- Two of these hold the upper eye of a hydraulic lock cylinder, which catches a runaway lifting arm. Datum: the centre of the eye's pin.
- Pin: 25 mm. Eye: 20 mm wide, 44 mm across, between the two parts.
- Cylinder body: 38 mm in diameter from 30 mm below the pin, so wider than the eye. It swings 5 degrees each way.
- Deck: a flat steel plate 190 mm below the pin, with an opening that reaches 56 mm to each side. Free deck ends at 85 mm.
- Beside the feet: on the pushrod's side, a slot in the deck reaches 78 mm to each side, and its edge runs 21.5 mm from the eye's middle plane. On the other side, M8 tie rods stand on the deck, 64 mm to each side of the pin and 26 mm from that plane.
- A moving pushrod passes 23 mm from the eye's middle plane.
- Load: 15 kN up or down, shared by the pair.
- 80 a year, indoors.

The cylinder is wider than the gap between the lugs, so a plain plate would foul it. Each lug is therefore an A-frame: a round head of radius 30 on the pin, and two legs that straddle both the body and the opening. The window between them starts 26 mm below the pin, 4 mm before the body does.

The feet stand from 60 to 77 mm, which leaves 4 mm beside the opening for weld. The lugs' outer faces have 5 mm to the slot and 5.5 mm to the tie rods, so the weld fits there too. Splayed legs also take the side pull when the cylinder leans.

Each lug carries 7.5 kN. With the lean, a leg sees about 4.8 kN on 15.7 × 6 mm, or 50 N/mm², and bending from the lean about doubles that. So 6 mm of S355 is enough, and it leaves 6.5 mm to the pushrod.

It is laser-cut, with the hole at 24 mm. A hole cut at the finished 25 mm would leave the reamer nothing to cut; this one leaves 0.5 mm a side. The pair is welded on a gauge 21 mm apart, then bored and reamed in line to 25 H7, so that the pin runs true.

CAD program (build123d, mm):

```python
"""Lock lug. Drawn about the lock's pin, it straddles the hole in the deck."""

import math
from build123d import *

JOINT_Z = 2150
ROD_END_D = 25  # the pin's hole, as finished after welding (H7)
REAM_STOCK = 1  # the laser cuts the hole smaller by this, for boring and reaming in line
LOCK_Z = 2340
LOCK_LUG_T, LOCK_LUG_R, LOCK_LUG_FEET, LOCK_LUG_WINDOW = 6, 30, (60, 77), (21, 26)


def tangent(point, centre, radius, side):
    """Where a line from the point touches the circle."""
    away = Vector(point) - Vector(centre)
    return Vector(centre) + away.normalized().rotate(Axis.Z, side * math.degrees(math.acos(radius / away.length))) * radius


deck, (inner, outer), (half, below) = JOINT_Z - LOCK_Z, LOCK_LUG_FEET, LOCK_LUG_WINDOW
with BuildPart() as lug:
    with BuildSketch() as outline:
        with BuildLine():
            a, b = (tangent((side * outer, deck), (0, 0), LOCK_LUG_R, side) for side in (1, -1))
            Polyline(b, (-outer, deck), (-inner, deck), (-half, -below), (half, -below), (inner, deck), (outer, deck), a)
            ThreePointArc(a, (0, LOCK_LUG_R), b)
        make_face()
        fillet([v for v in outline.vertices() if abs(v.Y + below) < 0.01], 4)
    extrude(amount=LOCK_LUG_T, dir=(0, 0, 1))
    Hole((ROD_END_D - REAM_STOCK) / 2)

result = lug.part
```
